Three AA cells lie side by side in a toy and work in series. This part joins the plus pole of one cell to the minus pole of the next, at one end of the bay.

Datum: the bay's floor and end wall.
- Cell axes are 14.7 mm apart and 7.15 mm above the floor.
- The plus pole is a 5.1 mm nub, 1.2 mm high.
- At the minus pole a coil spring, 3.9 mm inside, is soldered on and must be centred. It presses with 3.5 to 5 N.
- Hooked ribs on the end wall leave a 0.45 mm slot behind them. They stand 26 mm apart, and their hooks reach 1.05 mm inward.
- The floor is 1.6 mm thick, with a 4 × 1 mm opening against the wall below each cell axis.
- The contact must stay in when cells are changed.
- Up to 0.75 A, and 1.8 A for a moment as the motor starts. 400,000 a year.

A flat strip does the whole job, so I stamp it from 0.3 mm DC01 steel. At this current a steel plate loses next to nothing: about 0.5 mΩ from pip to pip. The spring's 55 mm of 0.45 mm steel wire adds some 60 mΩ, so a plate of better metal would gain nothing. Nickel plating keeps the contact faces clean and takes solder.

The plate is 25.9 mm wide and 12.4 mm high. It slides down behind the ribs with 0.15 mm to spare in the slot. Rounded corners of 1 mm help it in.

Two identical pips are pressed out on the cell axes, 0.8 mm high. The top, 2.2 mm across, bears on the plus nub. The 3.8 mm foot just fits inside the spring and centres it for soldering. With both pips alike, the same piece works at either end of the bay.

Two tabs, 3.4 mm wide, pass through the floor and are folded over behind it. They hold the contact down without glue or screws when a cell is pulled out.

CAD program (OpenSCAD, mm):

```openscad
// Bridge contact. It stands on the bay's floor at y = 0, with y upward and its back against the end wall at z = 0.

$fn = 96;
eps = 0.01;

WALL = 1.6;
CELL_D = 14.3;
CELL_PITCH = 14.7;
STRIP = 0.3;
CONTACT_HALF = 5.6;
CONTACT_HEIGHT = 12.4;
CONTACT_CORNER = 1;
PIP_D = 2.2;
PIP_HEIGHT = 0.8;
TAB_WIDTH = 3.4;
TAB_FOLD = 1.6;

PIP_AT = CELL_D / 2;

cells = 2;
contact_places = [for (k = [0 : cells - 1]) (k - (cells - 1) / 2) * CELL_PITCH];

function arc(center, r, from, to, steps = 24) =
    [for (i = [0 : steps])
        let (a = from + (to - from) * i / steps)
        center + r * [cos(a), sin(a)]];

module plate() {
    linear_extrude(STRIP)
        translate([0, CONTACT_HEIGHT / 2])
            offset(r = CONTACT_CORNER)
                offset(delta = -CONTACT_CORNER)
                    square([2 * CONTACT_HALF + (cells - 1) * CELL_PITCH, CONTACT_HEIGHT], center = true);
}

// A 45 degree cone that stands on z = 0, with its foot carried eps below.
module pip() {
    translate([0, PIP_AT, -eps])
        cylinder(h = PIP_HEIGHT + eps, r1 = PIP_D / 2 + PIP_HEIGHT + eps, r2 = PIP_D / 2);
}

// The tab runs down through the wall's thickness, then folds back under it.
module tab() {
    bend = [-WALL, -STRIP];
    rotate([90, 0, 90])
        linear_extrude(TAB_WIDTH, center = true)
            polygon(concat(
                [[eps, STRIP]],
                arc(bend, 2 * STRIP, 90, 180),
                [[-WALL - 2 * STRIP, -STRIP - TAB_FOLD], [-WALL - STRIP, -STRIP - TAB_FOLD]],
                arc(bend, STRIP, 180, 90),
                [[eps, 0]]
            ));
}

difference() {
    union() {
        plate();
        for (x = contact_places)
            translate([x, 0, 0]) {
                translate([0, 0, STRIP]) pip();
                tab();
            }
    }
    for (x = contact_places)
        translate([x, 0, 0]) pip();
}
```
